A motor slides in slots to tension its belt. This piece pushes it up and holds it there while the motor's screws are tightened.

- It turns on an M6 cap screw in the case's floor. The screw's head is 10 mm across and then clamps the piece.
- It pushes on the straight lower edge of a strip, 8 mm thick, that lies on the same floor. At mid travel this edge is 12 mm above the pivot.
- The strip must move 3 mm up and 3 mm down from there.
- The push is up to 1 kN: the belt's tension and the motor's weight.
- A fitter turns it with a cranked open spanner from the rear, above the strip.
- A pulley flange passes 19 mm below the pivot, and belt runs pass 29 mm to each side of the piece's middle.
- 300 a year.

A disc on an off-centre hole gives the whole movement in half a turn. With the hole 3 mm from the centre, a 24 mm disc lifts the strip's edge from 9 to 15 mm above the pivot. At its lowest it reaches 15 mm below, 4 mm clear of the pulley.

The disc is 8 mm thick, like the strip, so it bears on the full edge. Above it stands a square head, 17 mm across flats and 5 mm high, for the spanner. The M6 head reaches 3 + 5 = 8 mm from the middle, and the square's 8.5 mm just carries it. The square's corners are rounded by 3 mm and stay inside the disc.

At 1 kN the spanner needs 1,000 N x 3 mm = 3 N m plus friction, which is easy by hand. I mill it from C45 bar, since the edge contact is narrow, and blacken it.

The part in build123d (millimetres):

```python
"""Eccentric. Turned by its square head about its screw, which then clamps it."""

from types import SimpleNamespace as Sizes
from build123d import *

METRIC = {d: Sizes(pitch=p, head=h, key=k, clear=c, sink=s) for d, p, h, k, c, s in [
    (3, 0.5, 5.5, 2.5, 3.4, 6.5), (4, 0.7, 7, 3, 4.5, 8), (5, 0.8, 8.5, 4, 5.5, 10),
    (6, 1, 10, 5, 6.6, 11), (8, 1.25, 13, 6, 9, 14), (10, 1.5, 16, 8, 11, 17)]}
EDGE = 0.5
TENSION = 3  # an eccentric under the lower nut strip slides the motor this far each way
ECCENTRIC_D, ECCENTRIC_AF, ECCENTRIC_R, ECCENTRIC_HEAD, ECCENTRIC_SCREW = 24, 17, 3, 5, 6
STRIP_T = 8
LOW = (Align.CENTER, Align.CENTER, Align.MIN)


def square(width, radius, height=None, y=0):
    with BuildSketch() as sketch:
        with Locations((0, y)):
            RectangleRounded(width, height or width, radius)
    return sketch.sketch


with BuildPart() as part:
    Cylinder(ECCENTRIC_D / 2, STRIP_T, align=LOW)
    extrude(square(ECCENTRIC_AF, ECCENTRIC_R), STRIP_T + ECCENTRIC_HEAD)
    chamfer(part.edges().group_by(Axis.Z)[-1], EDGE)
    with Locations((TENSION, 0)):
        Hole(METRIC[ECCENTRIC_SCREW].clear / 2)

result = part.part
```
